Two of these hold down the trunnions of a robot's tilting head, so we need 100,000 a year.

Take the trunnion's axis as zero, with the cap's middle plane across it. The trunnion is 9 mm PC-ABS, lightly greased, and turns through 45° a few times a minute. The frame below has a half bore of 9.3 mm and flat seats at axis height. On these stand spigots, 3.94 mm across at the foot, 3.8 mm at the tip and 0.8 mm high, 8.5 mm to each side. A 2.2 × 9.5 mm screw goes down through each and needs 4.5 mm of thread in the frame.

Inboard of the middle plane, a shoulder of 5.8 mm radius ends at 2.7 mm, and the head's arm starts at 4.3 mm. Outboard of one cap, the face of the tilt motor stands at 3.2 mm and rises 1.2 mm above the seats. Stop pins sweep past outside a radius of 14.5 mm. A hand that forces the head against its stop lifts one trunnion with 46 N.

Acetal slides well on PC-ABS, so the cap is its own bearing and needs no bush. It is moulded, with bore and spigot seats formed by the core.

The half bore is 9.3 mm, matching the frame's, with a lead-in along its edges so that the split does not scrape. Over it runs an arch 3.4 mm thick and about 4.4 mm wide at the crown, where a groove along the bore, cut together with the lead-in, leaves 3.1 mm. Taken as a plain beam between the screws, it sees 46 × 17 / 4 = 196 N mm over 7.0 mm³, or 28 MPa, which acetal carries easily.

The feet are 5 mm high, which leaves exactly the 4.5 mm of screw asked for. Sockets of 3.95 mm drop over the spigots, so these place the bore and the screws only clamp. Foot ends lie within 12.5 mm of the axis, 2 mm inside the path of the stop pins. Outboard the feet reach 3 mm, which clears the motor by 0.2 mm.

The model, in build123d:

```python
"""Bearing cap."""

from math import copysign, radians, tan
from build123d import *

DRAFT = 1
DEEP_DRAFT = 0.6
LEAD_IN = 0.3
SLIP = 0.15  # clearance on each side between mouldings
CLEAR_D = 2.5
BOSS_D = 5
CAP_SCREW_Y = 8.5
BEARING_CAP_T, BEARING_CAP_WALL = 5, 3.4  # for a hand that forces the head against its stop
BEARING_FOOT_D, SPIGOT_D, SPIGOT_H = 6, 3.8, 0.8
TRUNNION_D = 9


class Boss(BasePartObject):
    """A drafted boss or core pin from the level root to the level tip, d across at its tip."""

    def __init__(self, d, root, tip, draft=DRAFT, mode=Mode.ADD):
        height = abs(tip - root)
        foot = Plane((0, 0, root), x_dir=(1, 0, 0), z_dir=(0, 0, tip - root))
        super().__init__(Solid.make_cone(d / 2 + height * tan(radians(draft)), d / 2, height, foot), mode=mode)


class Rib(BasePartObject):
    """A drafted rib or pocket from the level root to the level tip, spanning xs and ys at its tip."""

    def __init__(self, xs, ys, root, tip, draft=DRAFT, corner=0, mode=Mode.ADD):
        height, middle = abs(tip - root), (sum(xs) / 2, sum(ys) / 2)
        grow = height * tan(radians(draft))
        width, length = abs(xs[1] - xs[0]) + 2 * grow, abs(ys[1] - ys[0]) + 2 * grow
        with BuildPart() as rib:
            foot = Plane((*middle, root), x_dir=(1, 0, 0), z_dir=(0, 0, tip - root))
            if corner:
                with BuildSketch(foot):
                    RectangleRounded(width, length, corner + grow)
                extrude(amount=height, taper=draft)
            else:
                with Locations(foot.location * Rot(90, 0, 0)):
                    Wedge(width, height, length, grow, grow, width - grow, length - grow, align=(Align.CENTER, Align.MIN, Align.CENTER))
        super().__init__(rib.part, mode=mode)


class Bore(BasePartObject):
    """A cored hole from the level mouth to the level floor, with a lead-in at its mouth."""

    def __init__(self, d, mouth, floor, lead_in=LEAD_IN, draft=0):
        r, way = d / 2, copysign(lead_in, floor - mouth)
        taper = (abs(floor - mouth) - lead_in) * tan(radians(draft))
        with BuildPart() as pin:
            with BuildSketch(Plane.XZ):
                Polygon((0, mouth), (r + lead_in, mouth), (r, mouth + way), (r - taper, floor), (0, floor), align=None)
            revolve(axis=Axis.Z)
        super().__init__(pin.part, mode=Mode.SUBTRACT)


class Saddle(BasePartObject):
    """A bore along x that is split at its axis, with a lead-in along both edges and a groove as deep along its crown."""

    def __init__(self, d, xs, y, z):
        reach = d / 2 + LEAD_IN
        with BuildPart() as bore:
            with BuildSketch(Plane.YZ.offset(min(xs))):
                with Locations((y, z)):
                    Circle(d / 2)
                    Polygon((reach, 0), (0, reach), (-reach, 0), (0, -reach), align=None)
            extrude(amount=abs(xs[1] - xs[0]))
        super().__init__(bore.part, mode=Mode.SUBTRACT)


with BuildPart() as cap:
    Cylinder(TRUNNION_D / 2 + SLIP + BEARING_CAP_WALL, BOSS_D, rotation=(0, 90, 0))
    Rib((0.3 - BOSS_D / 2, BOSS_D / 2 - 0.3), (-CAP_SCREW_Y, CAP_SCREW_Y), 0, TRUNNION_D, mode=Mode.INTERSECT)
    with BuildSketch():
        SlotCenterToCenter(2 * CAP_SCREW_Y, BOSS_D, rotation=90)
    extrude(amount=BEARING_CAP_T, taper=DEEP_DRAFT)
    # Feet, located by the frame's spigots
    with Locations((0, CAP_SCREW_Y), (0, -CAP_SCREW_Y)):
        Boss(BEARING_FOOT_D - 0.1, 0, BEARING_CAP_T, DEEP_DRAFT)
        Bore(CLEAR_D, BEARING_CAP_T, 0, 0.2)
        Bore(SPIGOT_D + 0.15, 0, SPIGOT_H + 0.2, 0.2)
    Saddle(TRUNNION_D + 2 * SLIP, (-BOSS_D, BOSS_D), 0, 0)

result = cap.part
```
